Behind the front leg of a survey drone, something must carry the landing load round the batteries into the hull. That is your part.

Coordinates in mm: x from the centre line, z from the ground. Inside the hull the half width is 123 at z 240, 107 at 200 and 71 at 183. The keel is at 180 and carries a tape 20 wide and 0.3 thick.

The leg's mounting frame has two tongues, 20 wide and 6 high, centred at x ±40, z 191. In the worst landing each pushes up with 94 N. A battery tray 140 wide lies above, underside at z 201.5, with packs of the same width on it that need 4 mm to swell on each side. Leads run beside the packs from z 247 upwards, so stay below them.

We build 150 aircraft a year, with one of these in each.

The batteries leave only about 20 mm between belly and tray, so the part becomes a shallow cradle: a low bar across the floor, with a wing up each flank of the hull.

I check the bar as if it hung on the flanks alone. Each tongue gives 94 N × 67 mm = 6.3 N m. With the tongue's slot cut out, the bar is about 20 mm high, and at 3 mm thickness it sees about 32 MPa. At 1.5 mm that would double, too close to what phenolic laminate takes in bending once glue and impact are counted. So it is 3 mm laminate, laser-cut.

The inner edge lies at z 201.5 under the tray, and is 148 wide there for the packs to swell. It then flares outward up to z 240, below the leads. The wings give the glue a long line on the hull. A notch clears the keel tape.

CAD program (build123d, mm):

```python
"""Leg bearer B, drawn flat: x runs from the centre line, y is the brief's z (height above the ground), and the thickness lies along the program's z."""

import math
from bisect import bisect
from build123d import *

SIDES = (1, -1)
PLATE = 1.5
TAPE = (20, 0.3)
BOND = 0.15
CUT_PLAY = 0.25
POD_WALL = 0.9
POD_END = 1062
POD = [(0, 10, 252, 244), (12, 35, 255, 233), (35, 61, 260, 217), (80, 90, 270, 200), (150, 116, 287, 187), (240, 132, 307, 180), (340, 140, 331, 179),
       (446, 146, 355, 179), (560, 146, 357, 179), (700, 140, 357, 179), (780, 128, 347, 179), (860, 107, 335, 192), (960, 78, 319, 229), (1030, 54, 308, 254), (POD_END, 38, 303, 265)]
FRAMES = (108, 237.5, 461.5, 691, 838, 985)
TRAY_Z = 201.5
LONGERON = (90, 284)
LONGERON_D = 8
PACK = (140, 150, 100)
PACK_PLAY = 4
LINING = POD_WALL + BOND  # the depth of what is bonded into the shells
LEGS_Y = (370, 808)
LEG_BLOCK = (100, 60, 6)
LEG_BLOCKS_Z = (188, 198)
BEARER = 3
LEG_TENON = 20
BEARERS = [(LEGS_Y[0] - LEG_BLOCK[1] / 2 - BEARER, BEARER), (LEGS_Y[0] + LEG_BLOCK[1] / 2, BEARER), (LEGS_Y[1] - LEG_BLOCK[1] / 2 - PLATE, PLATE)]  # front face and thickness


def sin(angle):
    return math.sin(math.radians(angle))


def cos(angle):
    return math.cos(math.radians(angle))


def closed(*runs):
    """An outline of runs of points: four or more are a Bezier curve, fewer are corners."""
    runs = [[Vector(p) for p in run] for run in runs]
    edges = []
    for run, following in zip(runs, runs[1:] + runs[:1]):
        edges += [Edge.make_bezier(*run)] if len(run) > 3 else [Edge.make_line(a, b) for a, b in zip(run, run[1:])]
        if (run[-1] - following[0]).length > 1e-6:
            edges.append(Edge.make_line(run[-1], following[0]))
    return Wire(edges)


def faired(rows, at):
    """The sizes at a place, on curves through the rows that never overshoot them."""
    at = min(max(at, rows[0][0] - 0.3), rows[-1][0] + 0.3)
    k = min(max(bisect([r[0] for r in rows], at) - 1, 0), len(rows) - 2)

    def slope(i, j):
        p, q = ((rows[n + 1][j] - rows[n][j]) / (rows[n + 1][0] - rows[n][0]) for n in (max(i - 1, 0), min(i, len(rows) - 2)))
        return 2 * p * q / (p + q) if p * q > 0 else 0

    h = rows[k + 1][0] - rows[k][0]
    t = (at - rows[k][0]) / h
    return [(1 + 2 * t) * (1 - t) ** 2 * rows[k][j] + t * (1 - t) ** 2 * h * slope(k, j) + t * t * (3 - 2 * t) * rows[k + 1][j] + t * t * (t - 1) * h * slope(k + 1, j) for j in range(1, len(rows[0]))]


def within(size, at, wall):
    """What is left of a size that changes along a shell, inside its wall."""
    return min(size(at + wall * sin(a)) - wall * cos(a) for a in range(-80, 81, 5)) if wall else size(at)


def bezier(points, t):
    n = len(points) - 1
    return sum(math.comb(n, k) * t ** k * (1 - t) ** (n - k) * p for k, p in enumerate(points))


def place_on(points, axis, value):
    """Where a Bezier curve has this first or second coordinate."""
    low, high, rising = 0, 1, points[-1][axis] > points[0][axis]
    for _ in range(20):
        t = (low + high) / 2
        low, high = (t, high) if (bezier([p[axis] for p in points], t) < value) == rising else (low, t)
    return t


def curve_at(points, axis, value):
    return [bezier([p[j] for p in points], place_on(points, axis, value)) for j in (0, 1)]


def inset(points, walls):
    """The points of the Bezier curve that runs a wall further to the right; walls: where it faces along u, and along v."""
    outer, last = [complex(*p) for p in points], len(points) - 1
    tangents = [bezier([b - a for a, b in zip(outer, outer[1:])], k / last) for k in range(last + 1)]
    shifts = [0j] * len(points)
    for k, tangent in list(enumerate(tangents)) * 12:
        normal = -1j * tangent / abs(tangent)
        shifts[k] += normal * (walls[0] * normal.real ** 2 + walls[1] * normal.imag ** 2 - (bezier(shifts, k / last) / normal).real)
    return [((p + s).real, (p + s).imag) for p, s in zip(outer, shifts)]


def spot(d, x, y):
    return Face(Wire.make_circle(d / 2, Plane((x, y, 0))))


def rounded(points, radius):
    face = Face(Wire.make_polygon(points))
    return face.fillet_2d(radius, face.vertices())


def slot(width, length, radius, x=0, y=0):
    return rounded([(x + a * width / 2, y + b * length / 2) for a, b in ((-1, -1), (1, -1), (1, 1), (-1, 1))], radius)


def strip(u, v):
    return Face(Wire.make_polygon([(u[0], v[0]), (u[1], v[0]), (u[1], v[1]), (u[0], v[1])]))


def common(a, b):
    return list(a.intersect(b).faces())


def hull_curve(y, wall=0.0):
    """From a little above the chine down to the keel."""
    width, chine, keel = faired(POD, y)
    depth, square = chine - keel, (width / max(row[1] for row in POD)) ** 4
    above, lean, fall = 1 + 0.04 * depth, min(0.16, 0.2 * width / depth), (0.7 + 0.12 * square) * depth
    bilge = width - lean * depth
    curve = [(width + lean * above, chine + above), (width - lean * fall, chine - fall), (bilge * (0.97 + 0.03 * square), keel + 0.016 * width + 0.03 * depth * (1 - square)),
             (bilge * (0.7 + 0.12 * square), keel + 0.011 * width), (0, keel)]
    if wall:
        curve = inset(curve, (width - within(lambda v: faired(POD, v)[0], y, wall), -keel - within(lambda v: -faired(POD, v)[2], y, wall)))
    return [*curve[:-1], (0, curve[-1][1])]


def hull_face(y, wall):
    side = hull_curve(y, wall)
    return Face(closed(side, [(-x, z) for x, z in side[::-1]]))


def longeron_holes():
    return [spot(LONGERON_D + CUT_PLAY, s * LONGERON[0], LONGERON[1]) for s in SIDES]


def leg_mortises(z):
    width, _, thick = LEG_BLOCK
    return [slot(LEG_TENON + CUT_PLAY, thick + CUT_PLAY, 0.1, s * (width - LEG_TENON) / 2, z + thick / 2) for s in SIDES]


def seam_notches(y, thick=PLATE):
    """Where the tapes behind keel and chines cross a frame."""
    (width, depth), (half, chine, _) = TAPE, faired(POD, y)
    floor = max(curve_at(hull_curve(at, LINING), 0, width / 2)[1] for at in (y, y + thick))
    chines = [strip((s * (half - 12), s * 200), (chine - width / 2 - 3, 400)) for s in SIDES] * any(a < y < b for a, b in ((90, 445), (725, 1030)))
    return [strip((-width / 2 - 0.5, width / 2 + 0.5), (100, floor + depth + 0.4)), *chines]


outline = common(hull_face(BEARERS[1][0] + BEARERS[1][1] * (BEARERS[1][0] > FRAMES[3]), POD_WALL + BOND), strip((-200, 200), (100, ((60, 230, 72, LONGERON[1] + 12) if BEARERS[1][0] > FRAMES[3] else (PACK[0] / 2 + PACK_PLAY, TRAY_Z, 102, 240))[3])))[0]
thickness = BEARERS[1][1]
openings = [rounded([(-((60, 230, 72, LONGERON[1] + 12) if BEARERS[1][0] > FRAMES[3] else (PACK[0] / 2 + PACK_PLAY, TRAY_Z, 102, 240))[0], ((60, 230, 72, LONGERON[1] + 12) if BEARERS[1][0] > FRAMES[3] else (PACK[0] / 2 + PACK_PLAY, TRAY_Z, 102, 240))[1]), (((60, 230, 72, LONGERON[1] + 12) if BEARERS[1][0] > FRAMES[3] else (PACK[0] / 2 + PACK_PLAY, TRAY_Z, 102, 240))[0], ((60, 230, 72, LONGERON[1] + 12) if BEARERS[1][0] > FRAMES[3] else (PACK[0] / 2 + PACK_PLAY, TRAY_Z, 102, 240))[1]), (((60, 230, 72, LONGERON[1] + 12) if BEARERS[1][0] > FRAMES[3] else (PACK[0] / 2 + PACK_PLAY, TRAY_Z, 102, 240))[2], ((60, 230, 72, LONGERON[1] + 12) if BEARERS[1][0] > FRAMES[3] else (PACK[0] / 2 + PACK_PLAY, TRAY_Z, 102, 240))[3] + 4), (((60, 230, 72, LONGERON[1] + 12) if BEARERS[1][0] > FRAMES[3] else (PACK[0] / 2 + PACK_PLAY, TRAY_Z, 102, 240))[2], 400), (-((60, 230, 72, LONGERON[1] + 12) if BEARERS[1][0] > FRAMES[3] else (PACK[0] / 2 + PACK_PLAY, TRAY_Z, 102, 240))[2], 400), (-((60, 230, 72, LONGERON[1] + 12) if BEARERS[1][0] > FRAMES[3] else (PACK[0] / 2 + PACK_PLAY, TRAY_Z, 102, 240))[2], ((60, 230, 72, LONGERON[1] + 12) if BEARERS[1][0] > FRAMES[3] else (PACK[0] / 2 + PACK_PLAY, TRAY_Z, 102, 240))[3] + 4)], 4), *leg_mortises(LEG_BLOCKS_Z[BEARERS[1][0] > FRAMES[3]]), *longeron_holes() * (BEARERS[1][0] > FRAMES[3]), seam_notches(BEARERS[1][0], BEARERS[1][1])[0]]
lugs = ()

with BuildPart() as part:
    with BuildSketch():
        add(outline)
        for lug in lugs:
            add(lug)
        for opening in openings:
            add(opening, mode=Mode.SUBTRACT)
    extrude(amount=thickness, dir=(0, 0, 1))

result = part.part
```
